The electrical cabinet of our outdoor cart needs something for its two doors to seal and latch against. Work from the middle of the cabinet's mouth. The cabinet is 672.2 wide and 434.2 high inside. The doors' middles lie 157.5 to the left and right. Each carries a hollow rubber gasket, 14 wide, with an outline of 299 x 382 about the door's middle. The right door's latch has its axis 45 from the centre line. When locked, its cam reaches to 10 from that line and must hook behind something solid, which takes the pull of both compressed gaskets. When open, the cam needs 19 either side of its axis. Two mounting plates of 260 x 336, fitted with switchgear, go in through the mouth afterwards, one behind each door. Sixty a year.

Both gaskets need a flat, unbroken face, and the latch needs a bar in the middle. One flat plate with two windows gives all of this. It is laser cut from 4.76 mm S235 and welded in all round, so no water gets past its edge.

The windows are 265 x 348. That leaves 3 mm of land inside each gasket, and lets the 260 x 336 mounting plates through.

Between the windows stands a bar 50 wide. The locked cam overlaps it by 15 mm. The bar's edge is 20 from the latch's axis, so the open cam swings past it.

The thickness is for that bar, which takes the cam's pull over a free height of 348. At equal width it is (4.76 / 1.9)³, or nearly 16 times, as stiff as the 1.9 mm sheet usual for such a cabinet.

The model, in CadQuery:

```python
"""Seal frame. It is welded in all round. The doors' gaskets press on it, and the latch's cam goes behind its middle bar."""

import cadquery as cq

T2 = 1.9
T5 = 4.76
CABINET_W = 676
CABINET_H = 438
DOOR_W = 313
DOOR_H = 396
DOOR_GAP = 2
GASKET_W = 14
GASKET_IN = 7
SEAL_LAND = 3
GASKET_SIZE = (DOOR_W - 2 * GASKET_IN, DOOR_H - 2 * GASKET_IN)
SEAL_OPENING = [size - 2 * (GASKET_W + SEAL_LAND) for size in GASKET_SIZE]
DOOR_A = (DOOR_W + DOOR_GAP) / 2

openings = (
    cq.Workplane("XY")
    .pushPoints([(-DOOR_A, 0), (DOOR_A, 0)])
    .rect(*SEAL_OPENING)
    .extrude(T5)
    .edges("|Z")
    .fillet(4)
)

frame = (
    cq.Workplane("XY")
    .rect(CABINET_W - 2 * T2, CABINET_H - 2 * T2)
    .extrude(T5)
    .cut(openings)
)

result = frame
```
